When a robot's lift chains are tensioned, the drive shaft moves, and the lift motor must follow it. The motor's two supports need a common base that shifts on the deck and is then clamped.
- Datum: below the motor's shaft; x along the shaft, y along the travel.
- Supports: 10 mm thick, up to 48 mm wide, with their middles 35 mm apart in x. Each has two M5 threads at y = 13 and -13, screwed from below.
- The feet lie 50 mm below the shaft, the deck 55 mm.
- The deck has guide slots for those screws' heads. It also has four M4 threads, 35 mm apart in x and 74 mm apart in y, reached from above.
- Travel: 13 mm, with the threads centred at mid-travel.
- Chain pull: up to 490 N along y, at shaft height.
- One a year.

The heights leave exactly 5 mm between feet and deck, so the base is a flat 5 mm plate. Laser cutting makes the whole of it in one step, and black anodising finishes it.

Four 5.5 mm holes take the supports' screws. Their heads stick out below and run in the deck's slots, which keeps the motor square, so the plate needs no guide of its own.

For the clamping screws there are four slots, 4.5 mm wide, with 13 mm between their end centres: the full travel. They lie at y = 37 and -37, outside the supports, where a key reaches them from above. If each M4 screw clamps with 2 kN, friction at 0.15 holds 4 x 2,000 x 0.15 = 1,200 N, against 490 N of pull.

The outline is 50 x 102 mm. That leaves just over 5 mm of metal outside each slot, at its end and at its side.

The model, in CadQuery:

```python
"""Motor slide. Carries the lift motor and its outboard bearing, and is clamped to the deck from above.
The origin is the robot's middle, on the deck's top: the motor's shaft lies over y = -75.225, and the supports' middles are at x = -28 and 7."""

import cadquery as cq

PLATE_T = 5
CLEAR = {3: 3.4, 4: 4.5, 5: 5.5, 6: 6.6}
CHAIN_06B = dict(pitch=9.525, roller=6.35, inner=5.72, pin=3.28, plate_h=(8.2, 8.2), waisted=False, plate_t=1.1, tooth_w=5.3)
SMALL_TEETH = 16
SHORT_LINKS = 38
LOW_Y = -180
FOOT_PITCH = 26
TENSION = (-12, 1)  # travel in y of the lower shaft and its motor; each long chain is set to about 125 N, the short one runs slack
TENSION_L = TENSION[1] - TENSION[0]
LIFT_MOTOR_Y = LOW_Y + (SHORT_LINKS - SMALL_TEETH) / 2 * CHAIN_06B["pitch"]
BRACKET_X = 2
BRACKET_T = 10
OUTBOARD_X = -23
SLIDE_X = (OUTBOARD_X - BRACKET_T / 2, BRACKET_X + BRACKET_T / 2)
SLIDE_PITCH = SLIDE_X[1] - SLIDE_X[0]
SLIDE_L = 102
SLIDE_SCREW_AT = 37

slide = (
    cq.Workplane("XY", origin=(sum(SLIDE_X) / 2, LIFT_MOTOR_Y, 0))
    .box(SLIDE_PITCH + 3 * PLATE_T, SLIDE_L, PLATE_T, centered=(True, True, False))
    .edges("|Z")
    .fillet(4)
    .faces(">Z")
    .workplane()
    .rarray(SLIDE_PITCH, 2 * SLIDE_SCREW_AT, 2, 2)
    .slot2D(TENSION_L + CLEAR[4], CLEAR[4], 90)
    .cutThruAll()
    .rarray(SLIDE_PITCH, FOOT_PITCH, 2, 2)
    .hole(CLEAR[5])
)

result = slide
```
